A robot's connector plate pulls out of the base like a drawer, with a battery board behind it, and the main cable bundle must be tied to the drawer so that the plugs feel no pull. The bracket is fixed to the upright inner side of the drawer by two M3 screws, ±4 mm from the middle. The board lies level with those screws and carries AA cells in holders, so the 20 mm above the screws must stay free. The tie for the bundle, about 10 mm thick, belongs some 66 mm in from the upright face. Allow for a pull of 10 N there when the drawer is moved. Indoors, closed in; 600 a year.

The bundle has to be held over the cells, so the bracket rises from its screws and then reaches inward. The upright flange is 29 mm high, and puts the shelf's underside 22.5 mm above the screws. The shelf is 72 mm long, so it ends about 6 mm past the tie.

The 10 N pull decides the section. Some 66 mm from the upright it makes 0.66 N m, and on 16 × 1.5 mm of sheet that is 110 MPa, which mild steel bears. Half the width would double it.

The tie goes round the shelf, whose far corners are rounded by 3 mm for the wires' sake. When the drawer is pulled out, the bundle drags the tie toward the free end, and on plain edges only friction would keep it from slipping off the last 6 mm. So each long edge has a notch for the tie, 4 mm long and 2 mm deep, with its middle 66 mm from the upright face. The 12 mm left between the notches are enough, as the pull hardly bends the shelf there. Two 3.4 mm holes, 8 mm apart, stop the bracket from turning.

Galvanised sheet is laser cut and bent once, and needs no coating in a closed base.

The part in build123d (millimetres):

```python
"""Cable bracket, drawn upside down: in use the shelf is on top, and the flange hangs from it to the screws.

The flange's face against the drawer is y = 0, the shelf's upper side in use is z = 0, and the screw holes are at z = 24.
"""

import math
from dataclasses import dataclass
from build123d import *

CLEARANCE = {3: 3.4, 4: 4.5, 5: 5.5, 8: 9, 10: 11}


def grid_of(xs, ys):
    return tuple((x, y) for x in xs for y in ys)


TRAY_T = 1.5
TRAY_POINTS = grid_of((-22, 22), (27,))
BRACKET_LEVEL, BRACKET_SIZE = 51, (16, 72, 29)  # width, reach, flange
BRACKET_POINTS = grid_of((-4, 4), (TRAY_POINTS[0][1],))
TIE_NOTCH = ((64, 68), 2)  # in each long edge of the shelf, so that the tie can't slip off: its ends, depth


def outline(lobes, inset=0, hollow=0):
    """A closed wire round circles (x, y, r), listed anticlockwise. Its flanks are straight, or hollow with that radius."""
    if len(lobes) == 1:
        return Wire.make_circle(lobes[0][2] - inset)
    flanks = []
    for a, b in zip(lobes, (*lobes[1:], lobes[0])):
        start, end, ra, rb = Vector(a[:2]), Vector(b[:2]), a[2] - inset, b[2] - inset
        span, along = (end - start).length, (end - start).normalized()
        out = Vector(along.Y, -along.X)
        if hollow:
            t = ((a[2] + hollow) ** 2 - (b[2] + hollow) ** 2 + span**2) / (2 * span)
            centre = start + along * t + out * math.sqrt((a[2] + hollow) ** 2 - t * t)
            p, q = start + (centre - start).normalized() * ra, end + (centre - end).normalized() * rb
            flanks.append(Edge.make_three_point_arc(p, centre - out * (hollow + inset), q))
        else:
            normal = along * ((ra - rb) / span) + out * math.sqrt(1 - ((ra - rb) / span) ** 2)
            flanks.append(Edge.make_line(start + normal * ra, end + normal * rb))
    return Wire([e for a, b in zip(flanks, (*flanks[1:], flanks[0])) for e in (a, Edge.make_tangent_arc(a @ 1, a % 1, b @ 0))])


def polygon(corners):
    """A face through corners (x, y), or (x, y, radius) where one is rounded."""
    face = Face(Wire.make_polygon([c[:2] for c in corners]))
    for x, y, radius in (c for c in corners if len(c) == 3):
        face = face.fillet_2d(radius, [face.vertices().sort_by_distance((x, y, 0))[0]])
    return face if face.normal_at().Z > 0 else -face


def both_sides(half):
    """The corners of an outline that is symmetric about x = 0."""
    return [*half, *((-x, *rest) for x, *rest in half[::-1])]


def rod(d, z0, z1, at=(0, 0), place=Plane.XY):
    return place * Solid.make_cylinder(d / 2, abs(z1 - z0), Plane((*at, min(z0, z1))))


def corners_of(x, y, radius):
    """The lobes of a rectangle with round corners."""
    return tuple((u, v, radius) for u, v in ((x[1] - radius, y[0] + radius), (x[1] - radius, y[1] - radius),
                                             (x[0] + radius, y[1] - radius), (x[0] + radius, y[0] + radius)))


def prism(lobes, z0, z1, inset=0, hollow=0, place=Plane.XY):
    return place * Solid.extrude(Face(Pos(0, 0, z0) * outline(lobes, inset, hollow)), (0, 0, z1 - z0))


def remove(*solids):
    add(list(solids), mode=Mode.SUBTRACT)


@dataclass(frozen=True)
class Angle:
    """Sheet with one square bend: a shelf along +Y on z = 0, and a flange up +Z on y = 0."""

    t: float
    size: tuple  # width, reach, flange
    corner: float
    flange_holes: tuple = ((), 0)  # points (x, z), diameter
    shelf_holes: tuple = ((), 0)
    taper: tuple = ()  # of the flange: width at its top, height from which it narrows
    window: tuple = ()  # in the shelf: x, y, corner radius

    @property
    def radius(self):
        return self.t if self.t < 3 else 1.25 * self.t

    @property
    def flange_side(self):
        """The corners (x, z, radius) on one side of the flange, from the bend up."""
        half, top = self.size[0] / 2, self.size[2]
        return [(half, self.taper[1], 5), (self.taper[0] / 2, top, 5)] if self.taper else [(half, top, 2)]


CABLE_BRACKET = Angle(TRAY_T, BRACKET_SIZE, 3, (tuple((x, BRACKET_LEVEL - z) for x, z in BRACKET_POINTS), CLEARANCE[3]))
angle = CABLE_BRACKET

t, r, (width, reach, _) = angle.t, angle.radius, angle.size
foot = r + 2 * t
with BuildPart() as piece:
    extrude(Plane.YZ * polygon([(0, 0, r + t), (reach, 0), (reach, t), (t, t, r), (t, foot), (0, foot)]), width / 2, both=True)
    fillet(piece.edges().filter_by(Axis.Z).group_by(Axis.Y)[-1], angle.corner)
    extrude(Plane.XZ * polygon(both_sides([(width / 2, foot), *angle.flange_side])), t, dir=(0, 1, 0))
    if angle.window:
        remove(prism(corners_of(*angle.window), 0, t))
    notch, depth = TIE_NOTCH
    floor = width / 2 - depth
    remove(*(prism(corners_of(x, notch, 0.5), 0, t) for x in ((-width, -floor), (floor, width))))
    remove(*(rod(angle.flange_holes[1], 0, -t, p, Plane.XZ) for p in angle.flange_holes[0]),
           *(rod(angle.shelf_holes[1], 0, t, p) for p in angle.shelf_holes[0]))

result = piece.part
```
